The drain hatch of a disinfection robot folds down to level and must then bear 100 N, 170 mm out from its hinge, shared by two hinges; this is the fixed half of one, 400 a year, wetted now and then by hydrogen peroxide. Taking the hinge axis as origin, x into the robot and z up, it turns on a 6 mm pin, and the moving half, 5 mm thick and 0.2 mm beside it, has a tail whose upper face stops at z = 1.5 mm and must be held down at x = 26 mm. Behind, a 3 mm bracket cheek has 5.5 mm holes at (40, -3) and (76, -3); the hatch leaves a radius of 7.5 mm free round the axis up to x = 10 mm, and beyond that a slot leaves the room from z = -18 to 10.7 mm.

The moment should stay in steel, so the leaf carries both the hinge pin and a stop pin. A 5 mm stop pin, pressed in at (26, 4), has its underside at 1.5 mm, just where the tail arrives. With 50 N per hinge at 170 mm, it holds 50 x 170 / 26 = 327 N.

The eye has a radius of 7 mm and fits inside the hatch. From x = 11 mm the leaf flares to a depth of 20 mm, because the bending moment grows toward the bracket. At the stop pin it is 9,800 N mm, which gives about 40 MPa beside the hole in 5 mm plate. 304 yields at about 200 MPa.

Two M5 threads use the full 5 mm, so the leaf needs no nuts and comes off with two screws. It is laser-cut; the pin holes are reamed afterwards, 6.1 mm for running and 4.98 mm for the press fit.

CAD program (CadQuery, mm):

```python
"""Hinge leaf. With its two screws out, it leaves rearward with the hatch.

It is drawn flat from the hinge axis: x runs into the robot, y is the brief's z (up), and z runs through its thickness.
"""

import cadquery as cq

HINGE_T = 5
HINGE_BORE = 6.1
STOP_PIN = (5, 10)
STOP_PIN_AT = (26, 4)
PIN_PRESS = 0.02
LEAF_EYE = 7
LEAF_H = 20
LEAF_FLARE = (11, 20)
LEAF_L = 84
LEAF_SCREWS = [(y, -3) for y in (40, 76)]

upper = [(LEAF_FLARE[0], LEAF_EYE), (LEAF_FLARE[1], LEAF_H / 2), (LEAF_L, LEAF_H / 2)]
flare = cq.selectors.BoxSelector(
    (LEAF_FLARE[0] - 1, -LEAF_H, 0), (LEAF_FLARE[1] + 1, LEAF_H, HINGE_T)
)

leaf = (
    cq.Workplane("XY")
    .moveTo(0, -LEAF_EYE)
    .threePointArc((-LEAF_EYE, 0), (0, LEAF_EYE))
    .polyline(upper + [(x, -y) for x, y in reversed(upper)], includeCurrent=True)
    .close()
    .extrude(HINGE_T)
)
leaf = leaf.edges("|Z and >X").fillet(2)
leaf = leaf.edges("|Z").edges(flare).fillet(5)

leaf = (
    leaf.faces(">Z")
    .workplane(origin=(0, 0, 0))
    .pushPoints([(0, 0)])
    .hole(HINGE_BORE)  # reamed
    .pushPoints([STOP_PIN_AT])
    .hole(STOP_PIN[0] - PIN_PRESS)  # reamed
    .pushPoints(LEAF_SCREWS)
    .hole(5)  # tapped
)

result = leaf
```
